This gear turns one wheel of a small inspection crawler. We need 4,000 a year.

Take the inner face of its teeth as zero and count outward along the axle. The mating pinion has 20 teeth, module 0.8, 20° pressure angle, and lies between 0 and 4 mm at a centre distance of 22.4 mm. The wheel must turn 1.8 times slower than the pinion.

The axle is 5.98 mm thick, with a flat 2.58 mm from its centre. It is pushed in by hand after the gear is in place. A collar on it, 7.5 mm across, stands at +4.1 mm. At -7.9 mm lies the inner ring of a ball bearing, 6.9 mm across.

Until the axle arrives, the gear has to lie in line in a round cradle of 13.25 mm, which runs inboard from zero and closes at 45° to the bearing's 11 mm seat. The gear case leaves a radius of 16 mm. The greatest torque is 0.45 N m, in a dry, greased case.

A ratio of 1.8 on a 20-tooth pinion gives 36 teeth, with a pitch diameter of 28.8 mm and a tip of 30.4 mm, inside the case. At 0.45 N m the tooth force is 0.45 / 0.0144 = 31 N. On a 4 mm face that is about 26 MPa at the tooth's root, so plain C45 will do without hardening. The blank is turned, the bore broached and the teeth hobbed.

The bore is a D of 6 mm with its flat at 2.6 mm. It drives without key or screw, and the axle slides in by hand. Lead-ins at both ends help it to find the way.

The hub is 12.8 mm thick, so it rests in the cradle nearly in line. It tapers at 45° to 7.1 mm, as the cradle does, toward the bearing's inner ring. Overall length is 11.7 mm in a gap of 12 mm, so the gear floats by 0.3 mm and is never clamped.

CAD program (CadQuery, mm):

```python
"""Axle gear."""

from math import acos, cos, degrees, pi, radians, sin, sqrt, tan
import cadquery as cq

MODULE = 0.8
GEAR_TEETH = 36
PRESSURE_ANGLE = 20
BACKLASH = 0.04
GEAR_W = 4
GEAR_HUB_D = 12.8
GEAR_HUB_L = 7.7
GEAR_NOSE_D = 7.1
LEAD_IN = 0.3
AXLE_D = 6
AXLE_FLAT = 2.6


def polar(radius, angle):
    return radius * cos(radians(angle)), radius * sin(radians(angle))


def turned(profile):
    """The profile (radius, height), turned about an upright axis."""
    return cq.Workplane("XZ").polyline(profile).close().revolve(360, (0, 0), (0, 1))


def spur(teeth, width):
    """An involute wheel with a tooth on +x."""
    pitch = MODULE * teeth / 2
    base, root, tip = pitch * cos(radians(PRESSURE_ANGLE)), pitch - 1.25 * MODULE, pitch + MODULE
    involute = lambda r: tan(acos(base / r)) - acos(base / r)
    half = lambda r: degrees((pi * MODULE / 2 - BACKLASH) / (2 * pitch) + involute(pitch) - involute(max(r, base)))
    radii = [max(root, base) + (tip - max(root, base)) * k * k / 25 for k in range(6)]
    wheel = cq.Workplane("XY").moveTo(*polar(root, -half(root)))
    for angle in (360 * k / teeth for k in range(teeth)):
        if root < base:
            wheel = wheel.lineTo(*polar(base, angle - half(base)))
        wheel = (
            wheel.spline([polar(r, angle - half(r)) for r in radii[1:]], includeCurrent=True)
            .threePointArc(polar(tip, angle), polar(tip, angle + half(tip)))
            .spline([polar(r, angle + half(r)) for r in radii[-2::-1]], includeCurrent=True)
        )
        if root < base:
            wheel = wheel.lineTo(*polar(root, angle + half(root)))
        wheel = wheel.threePointArc(
            polar(root, angle + 180 / teeth), polar(root, angle + 360 / teeth - half(root))
        )
    return wheel.close().extrude(width)


def bore_with_lead_ins(diameter, start, end, lead=LEAD_IN):
    r = diameter / 2
    return turned([(0, start), (r + lead, start), (r, start + lead), (r, end - lead), (r + lead, end), (0, end)])


def gear_bore(start, end):
    """A D, with its flat toward +y."""
    r = AXLE_D / 2
    x = sqrt(r**2 - AXLE_FLAT**2)
    return (
        cq.Workplane("XY", origin=(0, 0, start))
        .moveTo(-x, AXLE_FLAT)
        .threePointArc((0, -r), (x, AXLE_FLAT))
        .close()
        .extrude(end - start)
    )


def make_axle_gear():
    """z = 0 is the inner face of its teeth. It floats on the axle's flat, between the collar and the tail bearing's inner ring."""
    hub, nose = GEAR_HUB_D / 2, GEAR_NOSE_D / 2
    return (
        spur(GEAR_TEETH, GEAR_W)
        .union(turned([(0, 0), (hub, 0), (hub, hub - nose - GEAR_HUB_L), (nose, -GEAR_HUB_L), (0, -GEAR_HUB_L)]))
        .cut(gear_bore(-GEAR_HUB_L, GEAR_W))
        .cut(bore_with_lead_ins(AXLE_D - 2, -GEAR_HUB_L, GEAR_W, 1 + LEAD_IN))
    )


result = make_axle_gear()
```
